The last reducer of a robot's wrist is driven by a right-angle bevel pair at 1:1, and this gear sits on the reducer's input stub. Let the crossing of the two axes be zero. The driving bevel has 16 straight teeth of module 2. The stub has 12 spline teeth of module 1, 14.6 mm across the tips; it ends at 13.5 mm with an M5 centre thread, and its shoulder is at 28 mm, where a 0.5 mm shim of 15 × 18 mm goes in to set the mesh. The gear turns in a 38 mm bore whose floor is at 11 mm, with a deeper 22 mm recess for a screw head. At up to 3,800 rpm it passes 9.5 N·m at peak, in grease. Four hundred are needed each year.

To match its partner, the gear has 16 straight teeth of module 2. They measure 34.8 mm across the tips, which leaves 1.6 mm to the bore all round.

The front face is at 12.5 mm, 1 mm beyond the stub, so an M5 screw and washer clamp the gear against its shim. Changing the shim moves the gear along the spline and sets the depth of mesh. Behind the teeth a 24 mm hub runs to 27.5 mm, which gives 14 mm of engaged spline. The torque presses its flanks with less than 5 MPa, and retaining compound fills the remaining play.

Between spline and tooth roots only about 2.5 mm of wall is left at the front, so a key and its deeper slot would suit this gear badly. It is 16MnCr5, turned, broached and milled, then case-hardened and polished. Only the spline's flanks centre it, as the lands stand 0.25 mm clear of the stub's roots. So the teeth are milled with the gear on a splined arbor, and their backlash takes up the little run-out that hardening leaves.

The model, in CadQuery:

```python
"""J6 bevel gear."""

import math
import cadquery as cq

LEAD_IN = 0.5
SPLINE_MODULE, SPLINE_TEETH, SPLINE_SHIFT, SPLINE_BACKLASH = 1, 12, 0.3, 0.03
SPLINE_BORE = 10.6
MITRE_MODULE, MITRE_TEETH, MITRE_BACKLASH = 2, 16, 0.08
FRONT = 12.5  # the flat face, from the cones' apex
HUB, END = 24, 27.5
CONE_DISTANCE = MITRE_MODULE * MITRE_TEETH / math.sqrt(2)


def polar(radius, angle):
    return radius * math.cos(math.radians(angle)), radius * math.sin(math.radians(angle))


def turned():
    """Revolves the piece about z, with the rim of a bevel gear at its start."""
    rim = mitre_rim()
    outside = [*rim, (HUB / 2, rim[-1][1]), (HUB / 2, END - LEAD_IN), (HUB / 2 - LEAD_IN, END)]
    bore = SPLINE_BORE / 2
    inside = [(bore + LEAD_IN, FRONT), (bore, FRONT + LEAD_IN), (bore, END - LEAD_IN), (bore + LEAD_IN, END)]
    return cq.Workplane("XZ").polyline(outside + inside[::-1]).close().revolve(360, (0, 0), (0, 1))


def half_tooth(radius, module, teeth, shift, backlash):
    """Half the angle, in degrees, that a 20 degree involute tooth takes up at a radius."""
    pressure, pitch_radius = math.radians(20), module * teeth / 2
    roll = math.acos(min(1, pitch_radius * math.cos(pressure) / radius))
    thickness = module * (math.pi / 2 + 2 * shift * math.tan(pressure)) - backlash
    return math.degrees(thickness / 2 / pitch_radius + math.tan(pressure) - pressure - math.tan(roll) + roll)


def flank(low, high, count):
    """(radius, half angle) up a spline flank, from low to high modules about the pitch circle."""
    radii = [SPLINE_MODULE * (SPLINE_TEETH / 2 + SPLINE_SHIFT + low + (high - low) * k / (count - 1)) for k in range(count)]
    return [(r, half_tooth(r, SPLINE_MODULE, SPLINE_TEETH, SPLINE_SHIFT, -SPLINE_BACKLASH)) for r in radii]


def broached_spline():
    side = flank(-1.1, 1.15, 9)
    groove = [(r, -half) for r, half in side] + side[::-1]
    corners = [polar(r, 360 * k / SPLINE_TEETH + half) for k in range(SPLINE_TEETH) for r, half in groove]
    return cq.Workplane("XY", origin=(0, 0, FRONT)).polyline(corners).close().extrude(END - FRONT)


def mitre_rim():
    """Face cone and back cone of a 45 degree bevel gear whose apex is the origin."""
    tip, heel = [((CONE_DISTANCE + h) / math.sqrt(2), (CONE_DISTANCE - h) / math.sqrt(2)) for h in (MITRE_MODULE, -1.8 * MITRE_MODULE)]
    return [(tip[0] * FRONT / tip[1], FRONT), tip, heel]


def mitre_flank(height, side=1):
    """A point of the gap on +x, at the back cone, height modules above the pitch cone. Flanks run straight to the apex."""
    radius, teeth = CONE_DISTANCE + height * MITRE_MODULE, MITRE_TEETH * math.sqrt(2)
    angle = (180 / teeth - half_tooth(radius, MITRE_MODULE, teeth, 0, MITRE_BACKLASH)) * math.sqrt(2)
    return cq.Vector(*polar(radius / math.sqrt(2), side * angle), (2 * CONE_DISTANCE - radius) / math.sqrt(2))


def mitre_teeth():
    """The gaps of a bevel gear; a tooth stands on +x."""
    pitch_line, sections = cq.Vector(1, 0, 1).normalized(), []
    for distance in (0.55 * CONE_DISTANCE, 1.1 * CONE_DISTANCE):
        rays = [[mitre_flank(-1.25 + 0.4 * k, side) for k in range(7)] for side in (1, -1)]
        left, right = [[ray * (distance / ray.dot(pitch_line)) for ray in side] for side in rays]
        sections.append(
            cq.Wire.assembleEdges(
                [
                    cq.Edge.makeSpline(left),
                    cq.Edge.makeLine(left[-1], right[-1]),
                    cq.Edge.makeSpline(right[::-1]),
                    cq.Edge.makeLine(right[0], left[0]),
                ]
            )
        )
    gap = cq.Solid.makeLoft(sections, True)
    return cq.Workplane("XY").polarArray(0, 180 / MITRE_TEETH, 360, MITRE_TEETH).eachpoint(lambda loc: gap.moved(loc))


result = turned().cut(mitre_teeth()).cut(broached_spline())
```
